A hollow motor shaft for a robot joint: 3,200 rpm, 9 Nm peak. A Ø25 cable tube passes through it and turns at a different speed. Positions are depths from the joint's front face.

- 60.8 to 63.8: seal washer, bore 30, bonded.
- 68 to 86: wave generator, bore 33 with a flat 15.2 from the axis, held forward by a 1.5 mm circlip.
- 87 to 91: lip seal for Ø35.
- 93 to 100 and 142 to 149: ball bearings, bore 35.
- 105 to 133: magnet rotor, bore 43, bonded.
- 149 to 161: brake hub, same bore and flat, circlip behind.
- Up to 168.7: encoder ring, bore 33, bonded.

Grease in front, dry motor behind. Two per machine makes 300 a year.

Strength is no issue: 9 Nm gives about 4 MPa even where a flat leaves 1.7 mm of wall. Wear decides, since a lip seal runs on the shaft at 3,200 rpm. I use 42CrMo4, turned from hollow bar, hardened where the lip runs, and ground on the seats.

The 27 mm bore clears the cable tube by 1 mm all round. Diameters step up toward the middle, so every part slides on from its own end: Ø33 ends, Ø35 for seal and bearings, Ø38 shoulders, and Ø43 for the rotor against a Ø47 collar.

Wave generator and brake are driven by milled flats. Keyways would cut too far into a 3 mm wall; the flats take only 1.3 mm. Each end has a circlip groove. The round Ø30 nose lies just inside the flat's depth, so the washer sits on a full circle.

The part in FreeCAD (millimetres):

```python
"""Large rotor shaft."""

import FreeCAD as App
import Part
from FreeCAD import Vector

CLOSE = 0.03
BOND = 0.05
LEAD_IN = 0.5
FRONT_WALL = 18
WINDING = 5
BRAKE_HUB = 12
POST_H = 23
ENCODER_LIP, ENCODER_GAP = 2, 1.3  # the gap lies between ring and board, and leaves 0.4 over the sensor
SHIELD_T = 7
CLIP_PLAY = 0.1

roller = (80, 165, 22)  # crossed roller bearing: bore, outside, width
cup = (114, 58, 72, 8)  # outside, length, boss diameter, boss thickness
spline = (155, 26)  # outside, width
stator = (115, 72, 38)  # outside, bore, length
shaft = (35, 27)  # bearing seat, bore
clip = (1.5, 31.3, 5.2, 2.6)  # DIN 471 circlip on the shaft's ends: thickness, groove, width at the lugs, shaft beyond the groove
washer = (81106, 30, 47, 3)  # ground shaft washer that the V-ring runs on: number, bore, outside, thickness

roller_back = FRONT_WALL + roller[2]
hub_back = roller_back + 2 - cup[3]
cup_back = hub_back + cup[1]
spline_front = cup_back - spline[1]
wave_front = spline_front + 2
washer_seat = wave_front - clip[0] - CLIP_PLAY - clip[3]
shaft_front = washer_seat - washer[3]
case_floor = cup_back + 7
stator_front = case_floor + 1
case_back = stator_front + stator[2] + 4
shield_back = case_back + SHIELD_T
shaft_back = shield_back + POST_H - ENCODER_GAP - ENCODER_LIP
flat = shaft[0] / 2 - 2.3  # of the shaft's two ends, from the axis


def half_section(*corners):
    """The half section of a round piece: corners (diameter, z), with a third number for a chamfer."""
    points, drawn = [Vector(c[0] / 2, 0, c[1]) for c in corners], []
    for k, (corner, p) in enumerate(zip(corners, points)):
        if len(corner) > 2:
            for q in (points[k - 1], points[(k + 1) % len(points)]):
                drawn.append(p + (q - p).normalize() * corner[2])
        else:
            drawn.append(p)
    return Part.Face(Part.makePolygon(drawn + [drawn[0]]))


def groove(end, z):
    """The corners of a circlip groove that starts at z and runs toward -z."""
    back = z - clip[0] - CLIP_PLAY
    return [(end, z), (clip[1], z), (clip[1], back), (end, back)]


def make_rotor_shaft(stock=0):
    """Hollow, with a flat and a circlip at each end for wave generator and brake hub, and a round nose for the V-ring's washer; stock is left on the seats of bearings and seal until they are ground. z = 0 is the joint's front face, and depths run toward -z."""
    d, bore = shaft
    front, rotor, seat, end = -shaft_front, -(stator_front + WINDING), d + stock, d - 2 - CLOSE
    rotor_back, hub = rotor + 2 * WINDING - stator[2], -shield_back - BRAKE_HUB
    nose = washer[1] - BOND
    profile = half_section(
        (bore, front), (nose, front, 0.3), (nose, -washer_seat), (end, -washer_seat, 0.3),
        *groove(end, clip[0] + CLIP_PLAY - wave_front),
        (end, 6 - cup_back), (seat, 6 - cup_back, LEAD_IN), (seat, -stator_front), (d + 3, -stator_front),
        (d + 3, rotor + 2), (d + 12, rotor + 2, 0.3), (d + 12, rotor), (d + 8 - BOND, rotor),
        (d + 8 - BOND, rotor_back, LEAD_IN), (d + 3, rotor_back), (d + 3, -case_back),
        (seat, -case_back), (seat, -shield_back, LEAD_IN), (end, -shield_back),
        *groove(end, hub), (end, -shaft_back, 0.3), (bore, -shaft_back))
    body = profile.revolve(Vector(0, 0, 0), Vector(0, 0, 1), 360)
    for z in (6 - cup_back, -shield_back - 40):
        body = body.cut(Part.makeBox(5, d, 40, Vector(flat - CLOSE / 2, -d / 2, z)))
    return body.removeSplitter()


result = make_rotor_shaft()
Part.show(result)
```
